- A pointed spinneret at the tail of a giant spider model; for looks only.
- It sits in a round socket in the abdomen's foam and skin, 38.2 mm across, with a flat floor. On the socket's axis the floor lies about 38 mm below the surface.
- About 60 mm should stand out.
- Visitors will grab and bend it. It must give way, spring back and stay in its socket, and its tip must not hurt.
- Only the part outside the socket is seen.
- Indoors, black as standard.
- 100 a year.

A hand will bend it, so it is soft natural rubber of 40 Shore A, moulded in one piece. With a modulus of about 1.5 MPa, 50 N pressed 50 mm out from the skin moves it some 26 mm there: 16 mm in bending and, as it is so stubby, 10 mm in shear. It is glued into its socket. The socket is blind and the hollow opens onto its floor, so trapped air would push the piece back out before the adhesive sets. A thin wire laid beside the piece while it is pushed in lets the air out, and is then drawn out.

The length is 38 + 60, rounded to 100 mm. The first 50 mm are a plain cylinder of 38 mm, with 0.1 mm of play a side for adhesive. On the socket's axis they cover its full 38 mm and end 12 mm outside the skin. From there a long curve runs to a blunt tip, rounded with 7.5 mm.

A solid piece would be slow to cure, though hardly stiffer: at the skin the hollow is 20.7 mm wide, and takes only (20.7 / 38)⁴ = 9% off the stiffness in bending. A core from the hidden end therefore leaves a hollow 70 mm deep, 24 mm wide at its mouth and 18 mm near its end. The taper lets the core out, and the rounded end spares the rubber a sharp corner where it bends. The wall is 7 mm at the base, and the last 30 mm are solid, so the tip keeps its shape.

The model, in CadQuery:

```python
"""Spinneret."""

import cadquery as cq

SPINNERET_D = 38
SPINNERET_L = 100


def spinneret_body():
    r = SPINNERET_D / 2
    return (
        cq.Workplane("XZ")
        .moveTo(0, SPINNERET_L)
        .radiusArc((7, SPINNERET_L - 5), 7.5)
        .radiusArc((r, SPINNERET_L / 2), 92)
        .lineTo(r, 0)
        .lineTo(0, 0)
        .close()
        .revolve(360, (0, 0), (0, 1))
    )


def spinneret_room():
    return (
        cq.Workplane("XZ")
        .polyline([(0, 0), (12, 0), (9, 70), (0, 70)])
        .close()
        .revolve(360, (0, 0), (0, 1))
        .faces(">Z")
        .edges("%CIRCLE")
        .fillet(6)
    )


result = spinneret_body().cut(spinneret_room())
```
